- This part is welded to the cross tube at the front of a beam and takes a removable holder for a rail lifter.
- The beam's end is a flat face: a cross tube 280 wide and 100 high, between two tubes of the same height. It is hollow and closed, so nothing behind it can be reached.
- The holder's back plate is 15 thick, with six 13.5 mm holes for M12. From the middle of the beam's lower edge they lie at ±135 sideways and 25, 70 and 118 up.
- Load: 2 kN down, up to 192 mm in front of the joint.
- The holder must come off with hand tools, outdoors, after years in rain and dust.
- Twelve a year.

The joint sees 2 kN x 192 mm = 0.38 kNm. Tipping about the lower edge, the top screws stand 123 mm up, so that pair pulls with about 3.1 kN, which is little for M12.

Access decides the holes. The lower four lie in front of the closed beam, so they are tapped M12 in the plate. The upper two lie 18 mm above the beam's top, where a nut can be reached, so they are plain 13.5 mm holes.

The plate is S355, 310 x 145 and 20 thick, which leaves enough thread for the tapped screws. It rises 40 mm above the beam to hold the upper pair, and its corners are rounded to 12. Laser cutting gives the outline; the holes are drilled and tapped.

CAD program (build123d, mm):

```python
"""Nose flange. X runs sideways from the beam's middle and Y up, with the beam's lower edge at Y = 930; the holder lies on the face at Z = 0."""

from build123d import *

T20 = 20
CLEAR = {6: 6.6, 8: 9, 10: 11, 12: 13.5, 16: 17.5, 20: 22}
NOSE_Z = (925, 1070)
NOSE_HALF = 155
NOSE_BOLTS = [(y, 1048) for y in (-135, 135)]
NOSE_SCREWS = [(y, z) for y in (-135, 135) for z in (955, 1000)]


def outline(*corners):
    """A polygon through corners (x, y) or (x, y, radius)."""
    with BuildSketch() as sketch:
        Polygon(*[c[:2] for c in corners], align=None)
        for x, y, radius in (c for c in corners if len(c) == 3):
            fillet(sketch.vertices().sort_by_distance((x, y, 0))[0], radius)
    return sketch.sketch


def holes(diameter, places):
    with BuildSketch() as sketch:
        with Locations(*places):
            Circle(diameter / 2)
    return sketch.sketch


CUT = Mode.SUBTRACT


def plate(shape, thickness, *cutouts):
    """A flat plate from z = 0 up, less its holes and windows."""
    with BuildPart() as part:
        with BuildSketch():
            add(shape)
            for cutout in cutouts:
                add(cutout, mode=CUT)
        extrude(amount=thickness)
    return part.part


def rectangle(x0, x1, y0, y1, radius=0):
    return outline(*[(x, y, radius) if radius else (x, y) for x, y in ((x0, y0), (x1, y0), (x1, y1), (x0, y1))])


result = plate(rectangle(-NOSE_HALF, NOSE_HALF, *NOSE_Z, 12), T20, holes(CLEAR[12], NOSE_BOLTS), holes(12, NOSE_SCREWS))
```
